- This part stiffens a 25 mm work plate from below and props two leg pads. Datum: the plate's underside, and the middle of the 1,950 between two walls.
- Three ribs, 15 thick, cross it at 0 and ±500. Each is slotted from below, up to 84 under the datum, and is already in place when this part is fitted from below.
- Clamping bolts come through the walls in line with this part, 25 and 125 below the datum. Their ends need room 40 deep and 32 across.
- At each wall a pad reaches 150 inward, its upper face 150 below the datum. A leg pushes it up with 19.6 kN, 45 from the wall.
- Nothing may hang lower than 175.
- Spread load: 12.88 kN, with a safety of 1.5 against yield.
- All joints are permanent. 300 a year.

A flat piece with slots and notches suits plasma cutting from 15 mm S355, with no machining. It is 170 deep, 5 short of the limit.

The three laps open at the top edge. They are 17 wide and 86 deep, so there is 2 mm of play across and in depth for cut edges. R3 reliefs clear their corners and leave 81 mm of rib. Carrying all the bending alone, that section sees 12.88 kN x 1,950/8 over 15 x 81²/6, or about 191 MPa: a safety of 1.9.

At each end two reliefs, 50 deep and 40 wide, clear the bolts. The upper one runs out at the top edge and the lower one into the pad's notch. Between them 60 mm of edge remains to weld to the wall.

The notch is 155 long, which leaves 5 at the pad's end. The rib sits on the pad from 50 to 150 from the wall, and there it works as a gusset.

CAD program (CadQuery, mm):

```python
"""Leg rib, lying flat: y points up in the table, and y = 0 is the plate's underside, x = 0 the middle between the walls."""

import cadquery as cq

WIDTH = 2000
DEPTH = 200
PLATE = 25  # top and walls, the grip of a clamping bolt
WALL_H = DEPTH - PLATE
GRID = 100
WALL_MID = DEPTH / 2  # height above the walls' lower edge, midway between their two rows of bores
RIB_T, RIB_H, RIB_PITCH = 15, 170, 500
LAP_PLAY, LAP_R = 2, 3  # play at one flank of a lap and between the floors, and the relief at their corners
RELIEF_L, RELIEF_W = 50, 40  # room for a clamping bolt behind each side bore
PAD, PAD_T = 2 * (GRID - PLATE), 25  # a leg pad's reach inward from the wall, and its thickness
PAD_GAP = 5  # from a leg pad to the end of its notch in the rib


def stations(length, pitch):
    """Places one pitch apart about the middle, the outer ones a pitch in from the ends."""
    return [-length / 2 + pitch * i for i in range(1, length // pitch)]


BORE_ROWS = (WALL_MID - GRID / 2, WALL_MID + GRID / 2)
span = WIDTH

half = span / 2 - PLATE
upper, lower = (row - WALL_H for row in reversed(BORE_ROWS))

# the upper relief runs out at the top, the lower relief into a notch for the pad
reliefs = (
    cq.Workplane("XY")
    .pushPoints([(x, y) for x in (-half, half) for y in (upper + RELIEF_W / 2, lower - RELIEF_W / 2)])
    .box(2 * RELIEF_L, 2 * RELIEF_W, RIB_T)
    .edges("|Z")
    .fillet(RELIEF_W / 2)
)
notches = (
    cq.Workplane("XY")
    .pushPoints([(-half, -WALL_H), (half, -WALL_H)])
    .box(2 * (PAD + PAD_GAP), 2 * PAD_T, RIB_T)
    .edges("|Z")
    .fillet(LAP_R)
)

lap_w, lap_h = RIB_T + LAP_PLAY, RIB_H + LAP_PLAY
lap_xs = [x + LAP_PLAY / 2 for x in stations(span, RIB_PITCH)]
laps = cq.Workplane("XY").pushPoints([(x, 0) for x in lap_xs]).box(lap_w, lap_h, RIB_T)
lap_corners = (
    cq.Workplane("XY")
    .pushPoints([(x + dx, -lap_h / 2) for x in lap_xs for dx in (-lap_w / 2, lap_w / 2)])
    .circle(LAP_R)
    .extrude(RIB_T / 2, both=True)
)

plate = (
    cq.Workplane("XY")
    .box(2 * half, RIB_H, RIB_T)
    .translate((0, -RIB_H / 2, 0))
    .cut(reliefs)
    .cut(notches)
    .cut(laps)
    .cut(lap_corners)
)

result = plate
```
